- Closes the upper half of an outdoor cabinet's back and keeps the frame square when someone leans on it sideways with 100 N.
- Datum: the panel's outer plane, midway between the posts, 1 mm above the top edge of the panel below. x to the right as seen from the cabinet's front, y forward into the cabinet, z up.
- Post faces at x = ±350. M6 screws stand in them at y = 13.5, z = 65 and 280, started but loose before the panel comes.
- One person fits it from behind.
- Screw heads under the worktop start at z = 350.7.
- A shelf is already in place, 700 mm wide and touching both posts, from z = 129.5 to 174.5. Its rear edge is at y = 2.
- A gas hose passes at x = 150, z = 70, through a bought grommet for a 100 x 70 mm window with 14 mm corners, in sheet up to 1 mm.
- Rain; 20,000 a year.

The screws are waiting in the posts, so the panel should hang on them before anything is tightened. I fold a shallow tray, 700 x 343.5 mm and 25 mm deep. Its side flanges lie on the post faces and carry four L-slots, 6.6 mm wide and open to the front edge. The panel goes on 7 mm high, slides forward and drops. Lifted, its top is at 350.5 mm, so it just passes the screw heads.

The shelf stands where the flanges would be. A 56 mm high notch at each side clears its 45 mm wall through the whole 7 mm drop.

Leaning with 100 N at about 0.76 m tries to shear the back with some 110 N along each post. The clamped flanges take that by friction, so 0.8 mm DC01 is enough, and the folded edges keep it flat.

It is pierced and blanked with its window, folded on the brake and powder coated.

CAD program (OpenSCAD, mm):

```openscad
// Upper back panel. Here y runs opposite to the brief's: the cabinet lies toward -y.

$fn = 96;

SIDES = [-1, 1];
THIN = 0.8;
CORNER_GAP = 0.5;
CLEAR = 6.6;
KEY_DROP = 7; // a panel drops so far on its started screws
POST_A = 60;
POST_X = 380;
INNER_X = POST_X - POST_A / 2;
BAY_L = 2 * INNER_X;
SHELF_Z = 673;
SHELF_H = 45;
PANEL_TOP = 842;
PANEL_DEEP = 25;
PANEL_SCREW = 13.5;
BACK_H = 343.5;
BACK_SCREWS = [65, 280];
BACK_Z = PANEL_TOP - BACK_H;
WINDOW = [100, 70];
WINDOW_R = 14;
WINDOW_AT = [150, 70];
EPS = 0.01;

// A rectangle hanging from y = 0, its upper corners rounded.
module round_top(w, h, r) {
    hull() {
        for (s = SIDES)
            translate([s * (w / 2 - r), -r]) circle(r);
        translate([-w / 2, -h]) square([w, h - r]);
    }
}

// A face on z = 0 with two walls hanging from its long edges.
module channel(length, w, h, t) {
    rotate([90, 0, 90])
        linear_extrude(length, center = true)
            difference() {
                round_top(w, h, 2 * t);
                translate([0, -t]) round_top(w - 2 * t, h - t + EPS, t);
            }
}

// Four walls.
module tray(l, w, h, t) {
    corner = 2 * t + CORNER_GAP;
    channel(l - 2 * corner, w, h, t);
    rotate([0, 0, 90]) channel(w - 2 * corner, l, h, t);
}

// Open to the flange's edge: the panel slides on to started screws and drops.
module keyhole(z) {
    r = CLEAR / 2;
    corner_r = 2;
    translate([0, -PANEL_SCREW, z])
        rotate([90, 0, 90])
            linear_extrude(2 * BAY_L, center = true)
                offset(r = -corner_r) offset(delta = corner_r) {
                    hull() {
                        circle(r);
                        translate([0, -KEY_DROP]) circle(r);
                    }
                    translate([-PANEL_SCREW, -r - KEY_DROP])
                        square([PANEL_SCREW, CLEAR]);
                }
}

// origin in the middle of the outer face's lower edge
module lower_back_panel() {
    difference() {
        translate([0, 0, BACK_H / 2])
            rotate([-90, 0, 0])
                tray(BAY_L, BACK_H, PANEL_DEEP, THIN);
        for (z = BACK_SCREWS)
            keyhole(z);
    }
}

// A rounded rectangle, centred on at = [x, z], through the panel's whole depth.
module opening(at, size, r) {
    translate([at[0], EPS, at[1]])
        rotate([90, 0, 0])
            linear_extrude(PANEL_DEEP + 2 * EPS)
                offset(r = r)
                    square([size[0] - 2 * r, size[1] - 2 * r], center = true);
}

module window() {
    opening(WINDOW_AT, WINDOW, WINDOW_R);
}

// the shelf passes the flanges
module notches() {
    for (s = SIDES)
        opening([s * BAY_L / 2, SHELF_Z - (SHELF_H + KEY_DROP) / 2 - BACK_Z],
                [7, SHELF_H + KEY_DROP + 4], 1);
}

difference() {
    lower_back_panel();
    window();
    notches();
}
```
